Magnet body for a spring-applied holding brake inside a servo motor. Take z from its mounting face toward the armature.

- Housing: bore 122 mm, 15 mm deep, with three M6 threads on a 108 mm circle from 30°.
- A brake hub of 34 mm diameter turns through the middle.
- Potted ring coil, 93.6 mm outside, 66.4 mm inside, 22 mm high, 1,225 ampere-turns. Its leads leave toward the housing.
- Twelve springs, 9.6 mm across, each giving 168 N at a length of 21.25 mm.
- Armature: steel, 123 mm outside, 46 mm bore, 0.25 mm from the pole face when the brake is closed. It has notches 12 mm wide round the heads of the three housing screws, which stand on the pole face, and 10.1 mm holes for the spacers. The coil must pull it in against all the springs.
- Three spacers, 9.95 mm across, on the 108 mm circle from 90°, start 4 mm below the pole face. M6 screws through them hold the brake's fixed plate.
- Up to 34 mm of length is free. 400 a year.

The body is a magnet first, so it is solid mild steel: S235, turned from a sawn slug, milled for its pockets and ground on the pole face.

The coil's groove runs from 33 to 47 mm radius and is 23 mm deep in a 32 mm body. The 9 mm left behind it pass the flux: at 33 mm radius that is 1,870 mm² of steel, close to the inner pole's 2,040 mm².

The springs must stay out of the coil, so they stand in the outer pole on the 108 mm circle. Their pockets lie in pairs between the screws and are 21 mm deep; the 0.25 mm gap makes up the fitted length. Walls of 1.75 mm to the coil and 1.5 mm to the outside remain.

The spacers sit in 10 mm counterbores 4 mm deep, which place them and give their length a firm seat. Only the first 15 mm of the outside fits the housing; the rest is 0.5 mm smaller than the bore. A 42 mm bore clears the hub by 4 mm.

The model, in OpenSCAD:

```openscad
// Brake body.

$fn = 96;

SPIGOT_PLAY = 0.06;
LEAD_IN = 0.5;
BRAKE_D = 122;
BRAKE_L = 32;
BRAKE_BORE = 42;
BRAKE_PCD = 108;
BRAKE_PILOT_L = 15;
BRAKE_RELIEF_D = 121.5;
COIL_R = [33, 47];
COIL_H = 23;
COIL_LEAD_D = 6;
SPRING_POCKET = 10.5;
SPRING_POCKET_H = 21;
SPRING_OFFSET = 10;  // in pairs, between the screws
POST_SEAT_D = 10;
POST_SEAT_H = 4;
POST_TAP = 17;
POST_DRILL = 20;
MOUNT_ANGLE = 30;  // first of three mounting screws
POST_ANGLE = 90;  // first of three spacers
CLEAR = 6.6;  // M6, ISO 273
PITCH = 1;  // M6
COIL_LEAD_AT = [0, (COIL_R[0] + COIL_R[1]) / 2];
eps = 0.01;

module circle_of(pcd, count, start = 0) {
    for (i = [0 : count - 1])
        rotate(start + 360 * i / count)
            translate([pcd / 2, 0, 0])
                children();
}

// A blind hole that runs down from z = 0.
module pocket(d, depth) {
    translate([0, 0, -depth])
        cylinder(d = d, h = depth + eps);
}

module through_hole(d) {
    translate([0, 0, -eps])
        cylinder(d = d, h = BRAKE_L + 2 * eps);
}

// A blind tapped hole that runs down from z = 0: thread, core hole and drill point.
module tapped_hole(d, pitch, thread, drilled) {
    core = (d - pitch) / 2;
    rotate_extrude()
        polygon([
            [0, eps],
            [d / 2, eps],
            [d / 2, -thread],
            [core, -thread],
            [core, -drilled],
            [0, -drilled - core / tan(70)]
        ]);
}

// Pilot, relief, bore and coil groove, with a lead-in on the end rims.
module turned_body() {
    pilot = (BRAKE_D - SPIGOT_PLAY) / 2;
    relief = BRAKE_RELIEF_D / 2;
    bore = BRAKE_BORE / 2;
    rotate_extrude($fn = 360)
        polygon([
            [bore + LEAD_IN, 0],
            [pilot - LEAD_IN, 0],
            [pilot, LEAD_IN],
            [pilot, BRAKE_PILOT_L],
            [relief, BRAKE_PILOT_L],
            [relief, BRAKE_L - LEAD_IN],
            [relief - LEAD_IN, BRAKE_L],
            [COIL_R[1], BRAKE_L],
            [COIL_R[1], BRAKE_L - COIL_H],
            [COIL_R[0], BRAKE_L - COIL_H],
            [COIL_R[0], BRAKE_L],
            [bore + LEAD_IN, BRAKE_L],
            [bore, BRAKE_L - LEAD_IN],
            [bore, LEAD_IN]
        ]);
}

difference() {
    turned_body();

    translate([0, 0, BRAKE_L])
        for (side = [-1, 1])
            circle_of(BRAKE_PCD, 6, side * SPRING_OFFSET)
                pocket(SPRING_POCKET, SPRING_POCKET_H);

    circle_of(BRAKE_PCD, 3, MOUNT_ANGLE)
        through_hole(CLEAR);

    translate(COIL_LEAD_AT)
        through_hole(COIL_LEAD_D);

    translate([0, 0, BRAKE_L])
        circle_of(BRAKE_PCD, 3, POST_ANGLE) {
            pocket(POST_SEAT_D, POST_SEAT_H);
            tapped_hole(6, PITCH, POST_TAP, POST_DRILL);
        }
}
```
